Tools bolt to the last axis of a 60 kg robot through this piece. All angles are seen from the tool.

- Tool side: ISO 9409-1-100-6-M8, with a 63 H7 recess, six M8 on a 100 mm circle from 0° and an 8 mm pin at 90°, pressed 12 mm into this piece and standing out 8 mm.
- Robot side, 16 mm behind it: a reducer's output face, 102 mm across, with a centring spigot of 47 x 4 mm, twelve M6 threads on an 88 mm circle from 15°, and an 8 mm dowel at radius 44, 270°, standing out 8 mm.
- For zeroing, a 6 mm gauge pin parallel to the axis must locate the piece at radius 62.5, 90°.

Peak torque is 550 N m. Tools get changed often, and nothing else may stand proud of the tool face. 100 a year.

With only 16 mm between the faces, it is one disc, 125 mm across. Threads that see many tool changes ask for steel: in C45 the M8 holes run right through and give two diameters of thread.

It is turned, so that the 47 mm bore on the reducer's spigot and the 63 mm recess, 6 mm deep, run true to each other. Drilling, tapping and reaming follow on the mill.

Twelve M6 screws of grade 12.9 hold it from the front: 12 x 15 kN x 0.15 x 0.044 m = 1,190 N m by friction, twice the peak. Their heads are sunk 6.5 mm, below the tool face, with 9.5 mm of steel under them. Set 15° off the M8 holes, they leave about 4 mm between counterbore and thread. A 6 mm notch in the rim, 3 mm deep, takes the gauge pin.

The part in build123d (millimetres):

```python
"""Tool flange. The origin is on the reducer's output face, and z points to the tool."""

import math
from dataclasses import dataclass
from functools import cache
from build123d import *

@dataclass(frozen=True)
class Facing:
    """A milled face or pocket: all metal inside the outline goes, from the plane up to `high`; a round boss of diameter `keep` stays."""
    plane: Plane
    outline: list  # circles (x, y, r), anticlockwise, with a band stretched round them
    high: float = 10
    keep: float = 0


@dataclass(frozen=True)
class Seat:
    """A bored seat under the plane, with a lead-in chamfer."""
    plane: Plane
    d: float
    depth: float
    cored: float = 0
    lead: float = 0.5


@dataclass(frozen=True)
class PinSlot:
    """A short slot under the plane, whose flanks fit a dowel."""
    plane: Plane
    outline: list
    depth: float


@dataclass(frozen=True)
class Undercut:
    """A ring cut from the side, under the plane: a circlip groove, or the back of a flange."""
    plane: Plane
    inner: float
    outer: float
    width: float
    inside: bool = False


@dataclass(frozen=True)
class Track:
    """A curved groove about the plane's origin, between two radii and `half` degrees each way: all metal in it goes, from the plane up to `high`."""
    plane: Plane
    inner: float
    outer: float
    half: float
    high: float
    corner: float = 0


@dataclass(frozen=True)
class Splined:
    """The spline on a shaft's end, along z."""
    start: float
    end: float


@dataclass(frozen=True)
class Holes:
    """Drilled, countersunk, tapped or reamed holes under the plane; `sunk` is a counterbore's diameter and depth."""
    plane: Plane
    points: list
    d: float
    depth: float
    kind: str = "drill"
    blind: bool = False
    sunk: tuple = (0, 0)


@dataclass(frozen=True)
class Reducer:
    name: str
    ratio: float
    d: float  # case flange
    flange: float
    spigot: float
    back: float
    nose: float
    hub: float  # output carrier
    high: float
    pilot: float
    case_holes: list
    case_screw: float
    hub_holes: list
    hub_screw: float
    shaft: float  # input gear shaft
    reach: float
    kg: float
    grip: float = 0  # if given, the screws pass through the carrier and the case is tapped
    offset: float = 0
    bore: float = 0
    pin: tuple = ()  # the carrier's dowel: diameter, length and depth in the carrier
    pin_at: tuple = ()
    case_pins: tuple = ()  # dowel holes of the same size in the case flange
    gauge_at: tuple = ()  # where the mastering pin passes the case flange
    shares: tuple = (380, 590, 30)  # of each kg, the grams in case, carrier and input shaft


def polar(r, angle):
    return r * math.cos(math.radians(angle)), r * math.sin(math.radians(angle))


def ring(circle, count, start=0.0):
    return [polar(circle / 2, start + 360 * k / count) for k in range(count)]


def disc(d, x=0.0, y=0.0):
    return [(x, y, d / 2)]


def slot(d, at, shift, angle):
    dx, dy = polar(shift, angle)
    return [(at[0] + way * dx, at[1] + way * dy, d / 2) for way in (1, -1)]


def mirrored(points):
    return [(x, -y) for x, y in points]


def eased(profile, by, inside=False):
    """The profile with a chamfer at each end."""
    (d0, z0), (d1, z1), way = profile[0], profile[-1], 2 * by if inside else -2 * by
    first = [(d0 + way, z0), (d0, z0 + by)] if profile[1][0] == d0 else [profile[0]]
    last = [(d1, z1 - by), (d1 + way, z1)] if profile[-2][0] == d1 else [profile[-1]]
    return first + profile[1:-1] + last


def up(x, y, z, turn=0.0):
    return Plane((x, y, z), (*polar(1, turn), 0), (0, 0, 1))


def down(x, y, z):
    return Plane((x, y, z), (1, 0, 0), (0, 0, -1))


def reamed(plane, points, d, depth):
    return Holes(plane, points, d, depth, "ream", blind=True)


PITCH = {3: 0.5, 4: 0.7, 5: 0.8, 6: 1, 8: 1.25, 10: 1.5, 12: 1.75, 16: 1.5, 20: 2.5}  # M16 is the fine thread of ports and sockets
CLEAR = {3: 3.4, 4: 4.5, 5: 5.5, 6: 6.6, 8: 9, 10: 11, 12: 13.5, 20: 22}  # ISO 273 medium
CORE = {3: 2.5, 4: 3.3, 5: 4.2, 6: 5, 8: 6.8, 10: 8.5, 12: 10.2, 16: 14.5, 20: 17.5}
SUNK = {6: (11, 6.5), 8: (14, 8.5), 12: (19, 13)}
SINK = {5: 11.2, 8: 17.9}  # ISO 10642
PRESS = 0.02
SPLINE_D = 12
SPLINE_MODULE = 0.4
SPLINE_TEETH = 27
SPLINE_ANGLE = 25
SPLINE_TIP = round(SPLINE_MODULE * (SPLINE_TEETH + 2), 1)
SPLINE_ROOT = round(SPLINE_MODULE * (SPLINE_TEETH - 2.5), 1)
HAND = 215
WRIST_GAUGE_PIN = 6
CYCLO = "sealed cycloidal reducer {} with angular-contact main bearings"
GEAR_5 = Reducer(CYCLO.format("268 N m 57:1"), 57, 140, 14, 112, 26, 114, 102, 30, 47, ring(125, 16, 11.25), 5, ring(88, 12, 15), 6, 18, 28, 5.6,
                 pin=(8, 20, 12), pin_at=ring(88, 1, 270), gauge_at=ring(125, 1, 90), shares=(280, 700, 20))
SMALL_MITRE = (1.5, 8, 22, 31)
CROSS_C = 110
A6_FACE_X = CROSS_C + SMALL_MITRE[3] + GEAR_5.reach
FLANGE_D, FLANGE_T, FLANGE_PILOT, FLANGE_CIRCLE = 125, HAND - A6_FACE_X - GEAR_5.high, (63, 6), 100  # ISO 9409-1-100-6-M8
FLANGE_HOLES, FLANGE_PIN = ring(FLANGE_CIRCLE, 6), [polar(FLANGE_CIRCLE / 2, 90)]
FLANGE_BORE = [(GEAR_5.pilot, 0), (GEAR_5.pilot, FLANGE_T - FLANGE_PILOT[1]), (FLANGE_PILOT[0], FLANGE_T - FLANGE_PILOT[1]), (FLANGE_PILOT[0], FLANGE_T)]
FLANGE_CUTS = [
    Holes(up(0, 0, FLANGE_T), GEAR_5.hub_holes, CLEAR[6], FLANGE_T, sunk=SUNK[6]),
    Holes(up(0, 0, FLANGE_T), FLANGE_HOLES, 8, FLANGE_T, "tap"),
    reamed(up(0, 0, FLANGE_T), FLANGE_PIN, 8, 12),
    reamed(down(0, 0, 0), mirrored(GEAR_5.pin_at), GEAR_5.pin[0] + PRESS, 9),
    Facing(down(0, 0, FLANGE_T), slot(WRIST_GAUGE_PIN + PRESS, (0, -FLANGE_D / 2 - 2), 2, 90), FLANGE_T),  # the mastering notch
]


def hull(outline):
    """A sketch of the band that is stretched round the circles."""
    with BuildSketch() as sketch:
        if len(outline) == 1:
            with Locations(outline[0][:2]):
                Circle(outline[0][2])
        else:
            with BuildLine():
                for (x, y, r), (start, sweep), (nx, ny, nr) in zip(outline, wraps(outline), outline[1:] + outline[:1]):
                    CenterArc((x, y), r, start, sweep)
                    Line(Vector(x, y) + polar(r, start + sweep), Vector(nx, ny) + polar(nr, start + sweep))
            make_face()
    return sketch.sketch


def wraps(outline):
    """Where the band meets each circle, and how far it wraps it, in degrees."""
    normals = [math.degrees(math.atan2(b[1] - a[1], b[0] - a[0]) - math.acos((a[2] - b[2]) / math.dist(a[:2], b[:2]))) for a, b in zip(outline, outline[1:] + outline[:1])]
    return [(before, (after - before) % 360) for before, after in zip(normals[-1:] + normals, normals)]


def sector(r, start, sweep):
    with BuildSketch() as sketch:
        with BuildLine():
            arc = CenterArc((0, 0), r, start, sweep)
            Polyline(arc @ 1, (0, 0), arc @ 0)
        make_face()
    return sketch.sketch


def bow(inner, outer, half, corner=0.0):
    """A piece of a ring, `half` degrees each way from +x."""
    with BuildSketch() as sketch:
        add(sector(outer, -half, 2 * half))
        Circle(inner, mode=Mode.SUBTRACT)
        if corner:
            fillet(sketch.vertices(), corner)
    return sketch.sketch


@cache
def spline_section(root, tip, play=0.0):
    """Involute teeth between two diameters, one of them at +x."""
    pitch, angle, roll = SPLINE_MODULE * SPLINE_TEETH, math.radians(SPLINE_ANGLE), lambda a: math.tan(a) - a
    thick = SPLINE_MODULE * math.pi / 2 + play
    at = lambda d, k, side: polar(d / 2, 360 * k / SPLINE_TEETH + side * math.degrees(thick / pitch + roll(angle) - roll(math.acos(pitch * math.cos(angle) / d))))
    with BuildSketch() as sketch:
        with BuildLine():
            for k in range(SPLINE_TEETH):
                for side in (-1, 1):
                    ThreePointArc(*[at(d, k, side) for d in (root, (root + tip) / 2, tip)])
                RadiusArc(at(tip, k, -1), at(tip, k, 1), -tip / 2)
                RadiusArc(at(root, k, 1), at(root, k + 1, -1), -root / 2)
        make_face()
    return sketch.sketch


def pad(plane, outline, amount, taper=0.0, mode=Mode.ADD):
    extrude(plane * hull(outline), amount=abs(amount), dir=plane.z_dir * math.copysign(1, amount), taper=taper, mode=mode)


def cut(plane, outline, amount):
    pad(plane, outline, amount, mode=Mode.SUBTRACT)


def turn(profile, plane=Plane.XY, mode=Mode.ADD, blend=0.0):
    """Revolves a closed profile of (diameter, z) about the plane's normal."""
    with BuildSketch(Plane(plane.origin, plane.x_dir, -plane.y_dir)) as sketch:
        with BuildLine():
            Polyline([(d / 2, z) for d, z in profile], close=True)
        make_face()
        if blend:
            fillet([v for v in sketch.vertices() if v.X > 0], blend)
    revolve(sketch.sketch, Axis(plane.origin, plane.z_dir), mode=mode)


def solid(profile):
    return [(0, profile[0][1]), *profile, (0, profile[-1][1])]


def sleeve(outer, inner, z0, z1):
    return [(inner, z0), (outer, z0), (outer, z1), (inner, z1)]


def drilled(holes):
    """Diameter and depth of the drill."""
    if holes.kind == "tap":
        return CORE[holes.d], holes.depth + holes.blind * 2 * PITCH[holes.d]
    if holes.kind == "sink":
        return CLEAR[holes.d], holes.depth
    return (round(holes.d) - 0.2, holes.depth + holes.blind) if holes.kind == "ream" else (holes.d, holes.depth)


def machine(cuts):
    under = (Align.CENTER, Align.CENTER, Align.MAX)
    for c in cuts:
        if isinstance(c, Facing) and c.keep:
            turn(sleeve(2 * c.outline[0][2], c.keep, 0, c.high), c.plane, Mode.SUBTRACT)
        elif isinstance(c, Facing):
            cut(c.plane, c.outline, c.high)
        elif isinstance(c, Seat):
            turn(solid([(c.d, -c.depth), *([(c.d, -c.lead)] if c.lead else []), (c.d + 2 * c.lead, 0)]), c.plane, Mode.SUBTRACT)
        elif isinstance(c, PinSlot):
            cut(c.plane, c.outline, -c.depth)
        elif isinstance(c, Undercut):
            turn(sleeve(c.outer, c.inner - c.inside, -c.width, 0), c.plane, Mode.SUBTRACT)
        elif isinstance(c, Track):
            extrude(c.plane * bow(c.inner, c.outer, c.half, c.corner), c.high, mode=Mode.SUBTRACT)
        elif isinstance(c, Splined):
            extrude(up(0, 0, c.start) * (hull(disc(SPLINE_D + 1)) - spline_section(SPLINE_ROOT, SPLINE_TIP + 0.1)), c.end - c.start, dir=(0, 0, 1), mode=Mode.SUBTRACT)
        elif c.kind == "sink":
            for p in c.points:
                turn(solid([(CLEAR[c.d], -c.depth), (CLEAR[c.d], (CLEAR[c.d] - SINK[c.d]) / 2), (SINK[c.d] + 2, 1)]), Plane(c.plane.location * Pos(*p)), Mode.SUBTRACT)
        else:
            with Locations(*[c.plane.location * Pos(x, y) for x, y in c.points]):
                for d, depth in dict.fromkeys([(c.d, c.depth), *([drilled(c)] if c.blind else []), *([c.sunk] if c.sunk[0] else [])]):
                    Cylinder(d / 2, depth, align=under, mode=Mode.SUBTRACT)


with BuildPart() as part:
    turn(solid(eased([(FLANGE_D, 0), (FLANGE_D, FLANGE_T)], 1)))
    turn(solid(eased(FLANGE_BORE, 0.5, True)), mode=Mode.SUBTRACT)
    machine(FLANGE_CUTS)

result = part.part
```
